Design the gear case for the left side brush of a robot vacuum.

Datum: brush axis at floor level, x toward the robot's middle, y ahead, z up. The output shaft runs in a bush, 6 x 9 x 6, at z 18.6 to 24.6; the brush hub turns below z 16.5. The chassis has a 12.8 hole there, and bosses for 2.9 mm screws at (-19.7, -20) and (10.3, 13), tops at z 33.8. The output gear lies at z 25.2 to 28.8. Gear clusters turn on 2 mm pins at (10, -4.6), from z 24.9, pin from 23.4; and at (9.2, -15.6), from z 28, pin from 24.4. All gears are 17.3 across. The motor's axis is at (-0.8, -11); its screw heads reach 11.3 from it. A plate carrying the motor closes the case at z 35.6.

A jam puts 0.15 N m on the output. Keep hair and dust out. 200,000 a year.

The case has to hold the output shaft and both gear pins at their spacing, so their seats sit in one ABS injection moulding, open at the top for assembly.

Its outline is a chain of circles: radius 11 mm round the gears, which leaves about 0.6 mm inside a 1.7 mm wall, and 13.6 mm round the motor's axis, which clears the screw heads.

A neck 12.5 mm across reaches down through the chassis hole to z 16.7. It centres the case and holds the bush, 0.08 mm tight, on a ledge. At a jam the last mesh carries 0.15/0.00825 = 18 N along the pitch circle; at its pressure angle of 25 degrees it pushes with 18/cos 25° = 20 N, right above that bush.

The pins stand in blind 2.02 mm holes, in bosses that end 0.2 mm below each cluster. Two ears 1.8 mm thick lie on the chassis bosses, so the same screws can hold case and motor plate. The lower edge is rounded at 2.7 mm outside and 0.9 mm inside, which keeps the wall even.

The model, in CadQuery:

```python
"""Left brush gearbox."""

from math import atan2, cos, degrees, dist, radians, sin, tan
import cadquery as cq

THIN = 1.8
RIB_DRAFT = 0.6
CORNER_R = 0.9
ROOT_R = 0.7
BIG = (2.9, 9.5, 5.5, 2.4)
CLEAR = {BIG: 3.3}
PINION, SPUR = (0.5, 11, 0.2), (0.5, 33, -0.2)
CLUSTER_L = 7
STAGE = PINION[0] * (PINION[1] + SPUR[1]) / 2
PIN_HOLE, PIN_PLAY = 2.02, 0.2                        # a gear pin lies captive between two blind holes
PIN_BOSS = 4
END_PLAY = 0.2
BUSH = (6, 9, 6)
SEAT_LAND = 2.8
ARM_R = (14.2, 11, 12.6)                              # only the 11 is used here, as the radius round the gears; the others are the wheel arm's
BRUSH_AT = (90.3, 88)
DISH_Z = 17
TRAIN_TURNS = (205, 274, 25)                          # from the output to each cluster and on to the motor
GEARBOX_Z, GEARBOX_SCREWS = (22.5, 35.6), [(110, 68), (80, 101)]
BRUSH_GEAR_Z, BRUSH_CLUSTER_TOPS, BRUSH_BUSH_Z = 25.2, (31.9, 35), 18.6


def polar(r, angle, about=(0, 0)):
    return about[0] + r * cos(radians(angle)), about[1] + r * sin(radians(angle))


def disc(d, place, z0, z1, lean=0):
    """A disc extruded from z0 to z1, narrowing by the draft angle lean on its way."""
    if not lean:
        return cq.Workplane("XY", origin=(*place, z0)).circle(d / 2).extrude(z1 - z0)
    height = abs(z1 - z0)
    end_r = d / 2 - height * tan(radians(lean))
    cone = cq.Solid.makeCone(d / 2, end_r, height, cq.Vector(*place, z0), cq.Vector(0, 0, z1 - z0))
    return cq.Workplane(obj=cone)


def slot(a, b, w, z0, z1):
    middle = ((a[0] + b[0]) / 2, (a[1] + b[1]) / 2, z0)
    angle = degrees(atan2(b[1] - a[1], b[0] - a[0]))
    return cq.Workplane("XY", origin=middle).slot2D(dist(a, b) + w, w, angle).extrude(z1 - z0)


def bush_seat(part, place, floor, mouth):
    """A press seat: straight at the floor, then drafted as a lead-in."""
    part = part.cut(disc(BUSH[1] - 0.08, place, floor, floor + SEAT_LAND))
    return part.cut(disc(BUSH[1] - 0.08, place, floor + SEAT_LAND, mouth, -1))


TRAIN = [(0, 0)]                                      # output, second cluster, first cluster, motor
for turn in TRAIN_TURNS:
    TRAIN.append(polar(STAGE, turn, TRAIN[-1]))
GEARBOX_EARS = [(x - BRUSH_AT[0], y - BRUSH_AT[1]) for x, y in GEARBOX_SCREWS]
BRUSH_PIN_Z = (GEARBOX_Z[0] + 0.9, GEARBOX_Z[0] + 1.9)


def gearbox_body(w, top, bottom, corner_r):
    """The gearbox's outline, moved in by w, as a drafted body with a rounded bottom edge."""
    body = cq.Workplane("XY")
    for place, r in zip(TRAIN, (ARM_R[1], ARM_R[1], ARM_R[1], 13.6)):
        drum = disc(2 * (r - w), place, top, bottom, RIB_DRAFT)
        drum = drum.faces("<Z").edges().fillet(corner_r)
        body = body.union(drum) if body.solids().size() else drum
    return body


def make_right_gearbox():
    bottom, top = GEARBOX_Z
    part = gearbox_body(0, top, bottom, CORNER_R + THIN)
    for k, ear in zip((3, 0), GEARBOX_EARS):
        part = part.union(slot(TRAIN[k], ear, 7.5, top, top - THIN))
    part = part.cut(gearbox_body(1.7, top, bottom + THIN, CORNER_R))

    pilot_d = BUSH[1] + 3.5
    part = part.union(disc(pilot_d, (0, 0), bottom, DISH_Z - 0.3, RIB_DRAFT))          # pilots in the chassis
    part = (
        part.edges("%CIRCLE")
        .filter(lambda e: abs(e.Center().z - bottom) < 0.01 and abs(e.radius() - pilot_d / 2) < 0.01)
        .fillet(ROOT_R)
    )
    part = bush_seat(part, (0, 0), BRUSH_BUSH_Z, BRUSH_GEAR_Z)
    part = part.cut(disc(BUSH[0] + 0.6, (0, 0), DISH_Z - 0.3, BRUSH_BUSH_Z, -3))

    for place, z in zip(TRAIN[1:3], BRUSH_CLUSTER_TOPS):
        part = part.union(disc(PIN_BOSS, place, z - CLUSTER_L - END_PLAY, bottom + 1, -RIB_DRAFT))
    for place, z in zip(TRAIN[1:3], BRUSH_PIN_Z):
        part = part.cut(disc(PIN_HOLE, place, z - PIN_PLAY, top))
    for ear in GEARBOX_EARS:
        part = part.cut(disc(CLEAR[BIG], ear, top - THIN, top))
    return part


result = make_right_gearbox().mirror("YZ")
```
